- Body of a wrist joint on a small robot arm; 100 a year.
- Datum: the joint's output seam, z along its axis toward the cap.
- Gear, output bearing and seal: 62 mm diameter, from z 0 to a shoulder at z 50. Six M3 screws on a 56 mm circle clamp them to it; one 3 mm dowel.
- Motor: 48 mm across, continues to z 79. A 58 mm circuit board lies at z 90.
- Cap: 68 mm outside. The seam crosses the axis at z 93, tilted 20°, highest toward the previous link. Three M3 screws at 28 mm radius.
- Previous link: 58 mm spigot, 8 mm long, square to the axis at z 69; its seam is 64 mm out. Six radial M3 screws, one 3 mm pin in a slot.
- Plugged wires pass from board to spigot.
- 36 N m peak about either axis. Wiped with peroxide.

Two crossing hollow barrels would be mostly chips if milled from solid, and 100 a year don't pay for a steel mould. A sand casting in A356 needs only a pattern and one core, which leaves through the open ends.

The core stays 1.5 mm inside the fitted bores, so machining finds clean metal. Bore, shoulder, socket and seams are then milled and the screw holes drilled in a jig.

Outside, the main barrel keeps the cap's 68 mm, and the side barrel swells to the same size toward its socket. That leaves a 3 mm wall round the gear, where 36 N m causes a shear of about 2 MPa; casting, not load, sets the thickness. The shoulder is a ledge 7 mm thick, over two diameters of thread for the M3 screws.

The side barrel's top lies at z 103 at most. The tilted seam reaches z 105 where the barrels meet, so it passes clear above. A 20 mm window joins the barrels for the wires. The socket's outside is cut back by 1 mm for a band over its screws. Paint protects the outside.

The part in build123d (millimetres):

```python
"""Wrist 2 housing."""

import math
from collections import namedtuple
from build123d import *

CLEAR = {2: 2.4, 2.5: 2.9, 3: 3.4, 4: 4.5, 5: 5.5, 6: 6.6, 8: 9, 10: 10.5}
WRIST_OFFSET = 115
Gear = namedtuple("Gear", "size d pcd screws rim step step_h length cup boss boss_t bore boss_pcd boss_screws boss_screw")
GEAR_14 = Gear(14, 50, 44, 8, 6, 38, 2, 23.5, 36, 23, 2.4, 11, 17, 6, 4)
Size = namedtuple("Size", "name d bore room socket land tie_pcd ties gear race out_pcd out_screw motor air_gap case lug_r rim slant radials")
SMALL = Size("Small", 68, 62, 61, 58, 54, 56, 6, GEAR_14, 45, 30, 3, 43, 27, 48, 28, 93, 20, 6)
Tee = namedtuple("Tee", "size at reach")  # a housing: where its branch stands, and how far it reaches to the next seam
FOREARM_SET = 2.5
WRIST_1_TEE = Tee(SMALL, 53, 45)
WRIST_2_TEE = Tee(SMALL, 69, WRIST_OFFSET + FOREARM_SET - WRIST_1_TEE.at)
CAP_END = 118
CAP_SCREWS = (0, 120, 240)
SEAM = 0.5
SOCKET = 8
BAND = 1
CAST_STOCK = 1.5
CLOCK_PIN = 3
CLOCK_SLOT = 3.175
CLOCK_SLOT_DEPTH = 6
LEDGE_Z = 50
LEDGE_END = 57
WINDOW_D, WINDOW_Z, CAP_LUG = 20, 68, (8, 12)
UP, DOWN = (Align.CENTER, Align.CENTER, Align.MIN), (Align.CENTER, Align.CENTER, Align.MAX)
CUT = Mode.SUBTRACT
X, Y, Z = Vector(1, 0, 0), Vector(0, 1, 0), Vector(0, 0, 1)


def tan(angle):
    return math.tan(math.radians(angle))


def polar(r, angle, z=0):
    return Vector(r * math.cos(math.radians(angle)), r * math.sin(math.radians(angle)), z)


def spaced(count):
    """Angles of a ring of screws, none on the +x axis."""
    return [(k + 0.5) * 360 / count for k in range(count)]


def facing(at, out, x=None):
    """A place whose z points out of a face."""
    return Location(Plane(origin=at, x_dir=x, z_dir=out))


def outline(points, plane=Plane.XY):
    """A face through (u, v); a third number breaks that corner, a negative one rounds it."""
    flat, path, rounds = [Vector(*p[:2]) for p in points], [], []
    for k, (p, here) in enumerate(zip(points, flat)):
        size = p[2] if len(p) > 2 else 0
        if size > 0:
            path += [here + (flat[n % len(flat)] - here).normalized() * size for n in (k - 1, k + 1)]
        else:
            path.append(here)
            rounds += [(here, -size)] * (size < 0)
    if sum(a.X * b.Y - b.X * a.Y for a, b in zip(path, path[1:] + path[:1])) < 0:
        path.reverse()
    face = Face(Wire.make_polygon(path))
    for here, radius in rounds:
        face = face.fillet_2d(radius, [face.vertices().sort_by_distance(here)[0]])
    return plane * face


def half(points):
    """Half the section of a round piece, as (radius, z)."""
    return outline(points, Plane.XZ)


def ring(inner, outer, z0, z1, edge=0):
    return half([(inner / 2, z0), (outer / 2, z0, edge), (outer / 2, z1, edge), (inner / 2, z1)])


def hole(d, depth):
    Cylinder(d / 2, depth, align=DOWN, mode=CUT)


def countersunk(d, depth):
    hole(CLEAR[d], depth)
    Cone(d / 2, 1.12 * d, 0.62 * d, align=DOWN, mode=CUT)


def radial(size, z):
    """Places round a socket, on the floor of the band's groove."""
    return [facing(polar(size.d / 2 - BAND, angle, z), polar(1, angle)) for angle in spaced(size.radials)]


def socket(size, mouth):
    """A socket for a spigot, with its lead-in, the band's groove, the radial screws and the pin's slot. The mouth's z points out of it."""
    r = size.socket / 2
    revolve(mouth * half([(0, 0), (r + 0.5, 0), (r, -0.5), (r, -SOCKET), (0, -SOCKET)]), Axis(mouth), mode=CUT)
    revolve(mouth * ring(size.d - 2 * BAND, size.d + 2, -SOCKET, 0), Axis(mouth), mode=CUT)
    with Locations(*[mouth * place for place in radial(size, -SOCKET / 2)]):
        countersunk(3, 6)
    with Locations(mouth * Pos(r + 2, 0, 0)):
        Box(8, CLOCK_SLOT, CLOCK_SLOT_DEPTH, align=DOWN, mode=CUT)


def branch_mouth(tee):
    return facing((tee.reach - SEAM, 0, tee.at), X, Z)


def rim_plane(size, lift=0):
    """The slanted seam between a housing and its cap."""
    normal = (Z - X * tan(size.slant)).normalized()
    return Plane(origin=Z * size.rim + normal * lift, x_dir=Y.cross(normal), z_dir=normal)


def lug_top(size, angle):
    return math.floor(size.rim + (polar(size.lug_r, angle).X - CAP_LUG[0] / 2) * tan(size.slant) - 1)


def tie_holes(size, z):
    return [polar(size.tie_pcd / 2, angle, z) for angle in spaced(size.ties)]


def stack_holes(size, z):
    """Through motor case and motor plate: the tie screws, and the dowel that lines them up with the housing."""
    return [*tie_holes(size, z), polar(size.tie_pcd / 2, 0, z)]


def housing_skin(tee, stock=0):
    """The outside of a joint housing: barrel and branch, with stock on their three ends."""
    size, r = tee.size, tee.size.d / 2
    with BuildPart(mode=Mode.PRIVATE) as part:
        revolve(ring(0, size.d, -stock, size.rim + r), Axis.Z)
        split(bisect_by=rim_plane(size, stock), keep=Keep.BOTTOM)
        mouth = branch_mouth(tee)
        revolve(mouth * half([(0, SEAM - tee.reach), (r - 2, SEAM - tee.reach), (r, -SOCKET), (r, stock), (0, stock)]), Axis(mouth))
    return part.part


def housing_room(tee, past=5):
    """The cored room: gear bore, ledge, rear room between the cap's lugs, and the branch with its window for the wires."""
    size, mouth = tee.size, branch_mouth(tee)
    gear, ledge, rear = size.bore / 2 - CAST_STOCK, size.case / 2 - CAST_STOCK, size.room / 2
    with BuildPart(mode=Mode.PRIVATE) as part:
        revolve(mouth * ring(0, size.socket - 2 * CAST_STOCK, SEAM - tee.reach + 12, past), Axis(mouth))
        Cylinder(size.d / 2 - 0.2, size.rim + size.d, align=UP, mode=CUT)
        top = size.rim + size.d / 2 * tan(size.slant) + past
        revolve(half([(0, -past), (gear, -past), (gear, LEDGE_Z - CAST_STOCK, -3), (ledge, LEDGE_Z - CAST_STOCK), (ledge, LEDGE_END), (rear, LEDGE_END, -2), (rear, top), (0, top)]), Axis.Z)
        with Locations(facing((tee.reach - SEAM - 1, 0, max(tee.at, WINDOW_Z)), X)):
            Cylinder(WINDOW_D / 2 - (tee.at < 60) * 2, tee.reach - 20, align=DOWN)
        for angle in CAP_SCREWS:
            with BuildSketch(Plane.XY.offset(lug_top(size, angle))):
                with Locations(polar(size.lug_r + 4, angle)):
                    SlotCenterToCenter(8, CAP_LUG[0], rotation=angle)
            extrude(amount=-CAP_LUG[1], mode=CUT)
    return part.part


tee = WRIST_2_TEE

size = tee.size
with BuildPart() as part:
    add(housing_skin(tee))
    add(housing_room(tee), mode=CUT)
    revolve(half([(0, 0), (size.bore / 2 + 0.5, 0), (size.bore / 2, 0.5), (size.bore / 2, LEDGE_Z), (size.case / 2 + 0.2, LEDGE_Z), (size.case / 2 + 0.2, CAP_END), (0, CAP_END)]),
            Axis.Z, mode=CUT)
    socket(size, branch_mouth(tee))
    with Locations(*tie_holes(size, LEDGE_END + 1)):
        hole(3, LEDGE_END + 1 - LEDGE_Z)
    with Locations(stack_holes(size, LEDGE_END + 1)[-1]):
        hole(CLOCK_PIN - 0.02, LEDGE_END + 1 - LEDGE_Z)
    with Locations(*[polar(size.lug_r, angle, lug_top(size, angle)) for angle in CAP_SCREWS]):
        hole(3, CAP_LUG[1])

result = part.part
```
